- Insulates one stator tooth and carries its coil: 66 turns of 0.63 mm enamelled wire, 400 V, near 110 °C.
- Datum: z outward along the tooth from its foot, 24 mm from the motor's axis; y along the motor, 0 at mid-stack.
- Tooth: 7.5 mm wide, 42 mm long, free from z = 0 to 15.5. The part slides on from outside. Neighbours stand at 30°.
- A steel ring then slides over the tooth's end from -y; its slot, 3.68 mm wide at the neck, needs leading on.
- A circuit board at y = 27.5 must be placed by this part: its slot is 3.2 mm wide and open toward the axis, up to 25.5 mm from it.
- Two square 0.64 mm pins for the wire's ends pass the board at x = ±4, 40.9 mm from the axis.
- Front limit y = -28.5.
- Quantity: 240,000 a year.

Thin walls leave room for copper, and they must insulate near 110 °C, so this is moulded in glass-filled, flame-retardant PBT.

The tube is 9.6 mm wide over a 7.5 mm tooth, and its passage tapers by half a degree so that the core leaves the mould. The inner flange is 12.6 mm wide, which leaves about 0.3 mm to its neighbour. Further out the slot is wider, so the outer flange is 19.7 mm. Both thin toward their edges to free the mould's slides.

A 3 mm peg at the rear enters the board's slot. At the front, a pointed nose 3.5 mm wide leads the steel ring's slot on to the tooth. Two posts hold the pins in round 0.8 mm holes, where the square pins bite with their corners only and don't split the plastic. The wire's start comes in through a slot in the outer flange, so it stays clear of later layers. Its finish leaves by a notch.

CAD program (CadQuery, mm):

```python
"""Bobbin. z = 0 is the inner flange's outer face, which lies 0.1 outward of the tooth's foot, the brief's datum."""

from math import radians, tan
import cadquery as cq

DRAFT = 2
STATOR_SHEET = 0.35
STATOR_SHEETS = 120
CORE_L = STATOR_SHEET * STATOR_SHEETS
TOOTH_W = 7.5
SHOE_R = 24
YOKE_R = 39.5
BOBBIN_PLAY, BOBBIN_END_PLAY, BOBBIN_WALL, BOBBIN_FLANGE_T, BOBBIN_END_WALL = 0.1, 0.25, 1.05, 1, 1.45
BOBBIN_H = YOKE_R - SHOE_R - 2 * BOBBIN_PLAY
BOBBIN_TUBE_W, BOBBIN_TUBE_L, BOBBIN_TUBE_R = TOOTH_W + 2 * BOBBIN_WALL, CORE_L + 2 * BOBBIN_END_WALL, 1.2
BOBBIN_L, BOBBIN_INNER_W, BOBBIN_OUTER_W, BOBBIN_CORNER_R = 55, 12.6, 19.7, 2.5  # the flanges
BOBBIN_PEG_W, BOBBIN_PEG_L, BOBBIN_NOSE_W, BOBBIN_NOSE_H, BOBBIN_TIP = 3, 3.5, 3.5, 1, 0.6  # pilots for board and yoke
COIL_PIN_HOLE_D = 0.8
COIL_PIN_IN = 3
COIL_PIN_X = 4
COIL_POST, COIL_POST_FROM, COIL_POST_END = 3, 21.3, 25.5
COIL_PIN_Z = BOBBIN_H + COIL_POST / 2
WIRE_SLOT_W = 1.2
FINISH_X = 6.3


def lean(depth, angle=DRAFT):
    return depth * tan(radians(angle))


def pilot_outline(width, root, tip):
    """Corners of a tongue along Y, whose tip narrows to lead it in."""
    knee = tip - 2 * BOBBIN_TIP * (1 if tip > root else -1)
    half = [(width / 2, root), (width / 2, knee), (width / 2 - BOBBIN_TIP, tip)]
    return half + [(-x, y) for x, y in half[::-1]]


def bobbin_flange(width, z, way):
    """A flange whose outer face lies at z. It thins toward its edges, so that the mould's slides can leave."""
    half, edge = width / 2, BOBBIN_FLANGE_T - lean(width / 2, 1)
    return (
        cq.Workplane("XZ")
        .polyline([(-half, z), (half, z), (half, z + way * edge), (0, z + way * BOBBIN_FLANGE_T), (-half, z + way * edge)])
        .close()
        .extrude(BOBBIN_L / 2, both=True)
        .edges("|Z")
        .fillet(BOBBIN_CORNER_R)
    )


def bobbin_fittings():
    """The peg that places the board, the nose that leads the yoke's dovetail on to the tooth, and the posts of the two pins."""
    end = BOBBIN_L / 2
    top = cq.Workplane("XY", origin=(0, 0, BOBBIN_H))
    peg = (
        cq.Workplane("XY")
        .polyline(pilot_outline(BOBBIN_PEG_W, end - 1, end + BOBBIN_PEG_L))
        .close()
        .extrude(BOBBIN_FLANGE_T - 0.1)
    )
    nose = top.polyline(pilot_outline(BOBBIN_NOSE_W, -COIL_POST_FROM, -end)).close().extrude(BOBBIN_NOSE_H)
    posts = (
        cq.Workplane("XY", origin=(0, 0, BOBBIN_H))
        .pushPoints([(side * COIL_PIN_X, (COIL_POST_FROM + COIL_POST_END) / 2) for side in (1, -1)])
        .rect(COIL_POST, COIL_POST_END - COIL_POST_FROM)
        .extrude(COIL_POST, taper=1)
    )
    return peg.union(nose).union(posts)


def pin_seats(d, length=COIL_PIN_IN):
    """Where the two pins stand in a bobbin's posts."""
    return (
        cq.Workplane("XZ", origin=(0, COIL_POST_END - COIL_PIN_IN, COIL_PIN_Z))
        .pushPoints([(side * COIL_PIN_X, 0) for side in (1, -1)])
        .circle(d / 2)
        .extrude(-length)
    )


tube = cq.Workplane("XY").rect(BOBBIN_TUBE_W, BOBBIN_TUBE_L).extrude(BOBBIN_H).edges("|Z").fillet(BOBBIN_TUBE_R)
bore = (
    cq.Workplane("XY")
    .rect(TOOTH_W + 2 * BOBBIN_PLAY + 2 * lean(BOBBIN_H, 0.5), CORE_L + 2 * BOBBIN_END_PLAY + 2 * lean(BOBBIN_H, 0.5))
    .extrude(BOBBIN_H, taper=0.5)
)
# The wire's start comes in through a slot, and lies outside the flange, clear of the later layers; its finish leaves by a notch
wire_slots = (
    cq.Workplane("XY", origin=(0, 0, BOBBIN_H - 2 * BOBBIN_FLANGE_T))
    .pushPoints([(0, BOBBIN_TUBE_L / 2), (FINISH_X, COIL_POST_END)])
    .box(WIRE_SLOT_W, BOBBIN_L / 4, 2 * BOBBIN_FLANGE_T, centered=(True, False, False))
)

result = (
    tube
    .union(bobbin_flange(BOBBIN_INNER_W, 0, 1))
    .union(bobbin_flange(BOBBIN_OUTER_W, BOBBIN_H, -1))
    .cut(bore)
    .union(bobbin_fittings())
    .cut(pin_seats(COIL_PIN_HOLE_D))
    .cut(wire_slots)
)
```
